A robot's turret carries a small plate with a V notch. The fitter needs a fixed mark on the base beside it, to see at a glance that the turret stands at zero.

Requirements, from the turret's axis and from the top of the base's flat pad:
- Two M8 threaded holes in the pad, at radius 372 mm, 20 mm apart in the direction of turning.
- The notch is 4 mm wide at its mouth and runs from 61 to 65 mm above the pad.
- The notched plate and its screw heads sweep out to radius 332 mm; stay clear of them.
- A steel block of the turret's end stop stands 3 mm above the pad, anticlockwise of the holes as seen from above. Its nearest corner is at radius 361 mm, 21.6 mm to the side of the line from the axis midway between the holes; stay clear of it.
- Read from above, by eye; exact zeroing is done elsewhere.
- No load but a knock from a boot or tool; spray.
- Yearly need: 300.

The mark has to stand level with a notch that begins 61 mm above the pad, so the post is 62 mm high. It is a plain block of mild steel, 40 × 25 mm, milled and zinc-plated. A bent sheet bracket would be lighter, but a knock could shift its mark without anyone noticing. Blackening would be a poor guard against spray: the block would rust and its line would blur. The zinc goes on once the holes and the line are cut, and at about 0.01 mm thick it fills neither.

Two long M8 screws pass right down through the block into the pad. Their 13 mm heads stand 20 mm apart, which leaves 7 mm between them for the zero line. That line is 1 mm wide and 0.3 mm deep, and runs across the top toward the turret's axis.

With 25 mm of depth centred on radius 372, the inner face stands at 359.5 mm, 27.5 mm clear of the passing screw heads. The block's end is 20 mm from the zero line, which leaves 1.6 mm to the corner of the end stop's block, so the post can't be made wider on that side.

The part in OpenSCAD (millimetres):

```openscad
// Zero post. The origin is the middle of its foot, on the pad and 372 mm from the turret's axis, which lies toward +y.

$fn = 96;
eps = 0.01;

MARK_POST_SIZE = [40, 25, 62];
MARK_POST_BOLTS = [[-10, 0], [10, 0]];
MARK_POST_HOLE = 9;  // clearance for M8
TICK = [1, 0.3];  // width and depth of a zero line

module post() {  // mild steel, zinc-plated when all is cut
    difference() {
        translate([-MARK_POST_SIZE[0] / 2, -MARK_POST_SIZE[1] / 2, 0])
            cube(MARK_POST_SIZE);
        for (spot = MARK_POST_BOLTS)
            translate([spot[0], spot[1], -1])
                cylinder(d = MARK_POST_HOLE, h = MARK_POST_SIZE[2] + 2);
        translate([-TICK[0] / 2, -MARK_POST_SIZE[1] / 2 - eps, MARK_POST_SIZE[2] - TICK[1]])
            cube([TICK[0], MARK_POST_SIZE[1] + 2 * eps, TICK[1] + eps]);
    }
}

post();
```
